- Passes a contracting coil's pull into a folding side panel 0.3 mm thick, and seats a leg clamp on the panel's other side.
- Datum: the panel's inner face at its lower edge. "In" is toward the coil.
- The coil's loop, of 0.15 mm line, pivots 1.5 mm in and 0.9 mm up. It pulls with 0.7 N, inward when the panel hangs, then turning upward by 70° as it opens. The coil's end fitting starts 1.5 mm from the pivot.
- The panel has a slot 0.35 mm wide and 1.1 mm high, open at its lower edge.
- A spring bar of 0.15 mm wire turns at 0.65 mm in, 1.75 mm up, and presses inward. It is fitted already bent.
- The clamp's flat side face runs from 0.9 to 3.2 mm outward and up to 2.0 mm high. Its end is rounded from there to 2.4 mm, where a staple lies.
- The coil must be changed from below, under water-tank conditions, without dismantling.
- 20 a year.

Everything here lies in one plane, so the lever is a flat laser cut in 0.3 mm PET, 2.2 mm high over its body.

It half-laps the panel: its own 0.35 mm slot is open at the top and 1.1 mm deep, and it is pushed up from below and glued. At that section, with the panel open, the pull gives 0.7 × sin 70° × 1.65 = 1.1 N mm. On 0.3 × 1.1 mm that is 18 MPa, without counting the glue.

The coil's eye is 0.3 mm in diameter, in a hook of 1 mm radius that leaves 0.5 mm to the end fitting while the panel hangs. With the panel open by 70°, the lever's top corner comes nearest and leaves 0.24 mm. A 0.2 mm slot leads into the eye from below, slanted 25° outward. It points away from the pull at every angle, so the loop stays in but can be unhooked.

The spring bar drops into a 0.3 mm seat from above, through a slot that slants outward, away from its push. The outer end reaches 3.2 mm outward, to the end of the clamp's flat face, for a full glue seat.

CAD program (CadQuery, mm):

```python
"""SMA lever. Lies flat, with the coil's eye at its origin, 1.5 in and 0.9 up from the brief's datum: X points in, toward the coil, and Y up."""

import math
import cadquery as cq

FOIL = 0.05  # solid copper foil, glued down
SHEET = 0.2  # polyester of the deck that the panel folds from
PLATE = 0.3  # polyester of the panel and the lever
STAND_H = 21
LOWER_W = 19
DECK_Z = STAND_H + SHEET  # top of that deck
FOLD_R = 1.8
SIDE_H = 3.3
FOLD_Y, FOLD_Z = LOWER_W / 2, DECK_Z - FOLD_R  # centre of the fold's arc
LAP_T = 0.03
SIDE_Y = FOLD_Y + FOLD_R - LAP_T - FOIL  # outer face of a side sheet
INNER_Y, HEM_Z = SIDE_Y - PLATE, FOLD_Z - SIDE_H
SLOT_W = PLATE + 0.05  # of the half-lap, which is glued
JAW_W = 3.3
JAW_R = 0.5
CLIP = JAW_W + 2 * FOIL  # the leg clamp is square over its foil
LEG_Y = SIDE_Y + FOIL + CLIP / 2  # middle of the clamp, which lies on foil on the panel
EYE_IN, EYE_Z = 1.5, 17  # the coil pulls at 2.4 from the panel's turning point while it hangs, and at 2.8 when it is open
EYE_Y = INNER_Y - EYE_IN
EYE_D, EYE_BOSS, LEVER_TOP_Z = 0.3, 1, 18.3
EYE_SLOT, SLANT = 0.2, 25  # the coil's loop and the spring's bar go in by slanting slots that point away from every pull
LEVER_END_Y, HALF_LAP_Z, HOOK_HOLE = LEG_Y + JAW_W / 2 - JAW_R, HEM_Z + 1.1, 0.3
LEVER_SEAT = (INNER_Y - 0.65, 17.85)  # y and z of the return spring's bar


def spot(y, z):
    return EYE_Y - y, z - EYE_Z


(root, bottom), top, touch = spot(LEVER_END_Y, HEM_Z), LEVER_TOP_Z - EYE_Z, EYE_BOSS * math.cos(math.radians(45))

lever = (
    cq.Workplane("XY")
    .moveTo(root, bottom)
    .lineTo(-math.sqrt(EYE_BOSS**2 - bottom**2), bottom)
    .threePointArc((touch, -touch), (touch, touch))  # boss around the eye
    .lineTo(2 * touch - top, top)
    .lineTo(root, top)
    .close()
    .extrude(PLATE)
)

eye = cq.Workplane("XY").circle(EYE_D / 2).extrude(PLATE)
eye_slot = (
    cq.Workplane("XY")
    .transformed(rotate=(0, 0, -SLANT))
    .center(0, -SIDE_H / 2)
    .rect(EYE_SLOT, SIDE_H)
    .extrude(PLATE)
)
half_lap = (
    cq.Workplane("XY")
    .center(*spot(INNER_Y + PLATE / 2, HALF_LAP_Z))
    .center(0, SIDE_H / 2)
    .rect(SLOT_W, SIDE_H)
    .extrude(PLATE)
)
# the slot's lower round end is the seat of the spring's bar
hook = (
    cq.Workplane("XY")
    .center(*spot(*LEVER_SEAT))
    .transformed(rotate=(0, 0, SLANT))
    .center(0, top / 2)
    .slot2D(top + HOOK_HOLE, HOOK_HOLE, 90)
    .extrude(PLATE)
)

result = lever.cut(eye).cut(eye_slot).cut(half_lap).cut(hook)
```
